Between the swinging half of a prosthetic knee and each cheek of its fork, something must take up the side play without noise or scratches. The place is a round recess in anodised aluminium, 16.4 mm wide and 0.5 mm deep, whose floor lies 1.1 mm from the cheek; a bronze bush, 11.025 mm across, stands 0.8 mm out of that floor at the centre. The joint turns 140°, slowly, with a little grease and some sweat, and 2,400 pieces are used a year.

Aluminium rubbing on aluminium would gall, so the face between them is acetal: slippery, quiet and untroubled by sweat.

Thickness is the size that counts. At 1 mm it leaves 0.1 mm to the cheek, enough to swing freely without a feel of looseness, and it stands 0.2 mm above the bush's end, so the plastic touches first. Sheet varies too much for that gap, so the washers are faced and parted off from rod.

The outside is 16 mm, 0.4 mm smaller than the recess, and the hole is 11.2 mm. The bush therefore centres the washer and the recess's wall never has to. Both faces are alike, so it can't be fitted the wrong way round.

The model, in CadQuery:

```python
"""Thrust washer."""

import cadquery as cq

WASHER_D, WASHER_HOLE, WASHER_T = 16, 11.2, 1

washer = (
    cq.Workplane("XY")
    .circle(WASHER_D / 2)
    .circle(WASHER_HOLE / 2)
    .extrude(WASHER_T)
)

result = washer
```
